This upright carries a 1.1 kg laser scanner and two radio aerials on an outdoor robot, and hides their cables. Measure from the centre of its foot plate's top face, x left, y aft, z up.

The foot has a cable window, 120 × 34, centred at y 24.5, and screw heads of 10 at x ±89, y ±35 that a key must reach. A cap plate lies at z 377. The scanner's bracket, 109 wide, bears on a face at y 50 with four M4 screws 28 either side of x 0, z 256. An aerial bracket bears at y −50 with M4 screws at x −56 and −34, z 24. The scanner's cable leaves aft at x 0, z 171, and the aerial's forward at x −7, z 20, each through an M12 gland. A push of 200 N may come at the top. Sixty a year.

Bought box section of 6061-T6 already has the flat faces that the brackets need, so the tube is only sawn to 377, drilled and tapped.

The two bracket faces set its depth at 100. Its width of 150 leaves 134 flat between the 8 mm corners, room for the 109 mm bracket, and keeps 9 mm from the foot's screw heads. Inside, 142 × 92 clears the cable window all round.

Strength doesn't decide the wall: 200 N × 377 mm over a section modulus of 63,700 mm³ is 1.2 MPa. Threads and welds do. A wall of 4 mm gives M4 screws more than five turns, so no nuts are needed inside a closed tube, and it takes a weld at both ends without burning through.

The two 12 mm gland holes are tapped in the same wall.

CAD program (FreeCAD, mm):

```python
"""Mast tube. The origin is on the foot plate's underside, 6 mm below the brief's datum, so the tube starts at z 6."""

import FreeCAD as App
import Part
from FreeCAD import Vector

MEDIUM = 3
THICK = 4
DECK_Z = 462
MAST, MAST_WALL, MAST_R, MAST_Z = (150, 100), 4, 8, 845
MAST_FOOT = (204, 116, 6)
SCANNER_Z = 724
AERIAL_X = -45
AERIAL_Z = 500


def both(size):
    return (-size, size)


SCANNER_AT = Vector(0, MAST[1] / 2, SCANNER_Z - DECK_Z)
AERIAL_BRACKET = Vector(AERIAL_X, -MAST[1] / 2, AERIAL_Z - DECK_Z)
SCANNER_BRACKET_SCREWS = [SCANNER_AT + Vector(x, MEDIUM, z) for x in both(28) for z in both(28)]
AERIAL_SCREWS = [AERIAL_BRACKET + Vector(x, -THICK, -8) for x in both(11)]


def rounded_box(length, width, height, radius, z):
    """A box centred on the z axis, with its upright edges rounded."""
    box = Part.makeBox(length, width, height, Vector(-length / 2, -width / 2, z))
    return box.makeFillet(radius, [e for e in box.Edges if e.BoundBox.ZLength > height / 2])


def drill(places, d, depth, direction):
    """Cutters for holes from each place along direction."""
    return [Part.makeCylinder(d / 2, depth, at, direction) for at in places]


SCANNER_LEAD_HOLE = SCANNER_AT + Vector(0, 0, -85)
AERIAL_LEAD_HOLE = AERIAL_BRACKET + Vector(38, 0, -12)


def make_mast_tube():
    height = MAST_Z - DECK_Z - MAST_FOOT[2]
    tube = rounded_box(MAST[0], MAST[1], height, MAST_R, MAST_FOOT[2])
    bore = rounded_box(
        MAST[0] - 2 * MAST_WALL, MAST[1] - 2 * MAST_WALL, height, MAST_R - MAST_WALL, MAST_FOOT[2]
    )
    tube = tube.cut(bore)

    back, front = Vector(0, -1, 0), Vector(0, 1, 0)
    holes = drill(SCANNER_BRACKET_SCREWS, 4, 10, back) + drill(AERIAL_SCREWS, 4, 10, front)
    holes += drill([SCANNER_LEAD_HOLE], 12, MAST_WALL, back)
    holes += drill([AERIAL_LEAD_HOLE], 12, MAST_WALL, front)
    return tube.cut(holes).removeSplitter()


result = make_mast_tube()
Part.show(result)
```
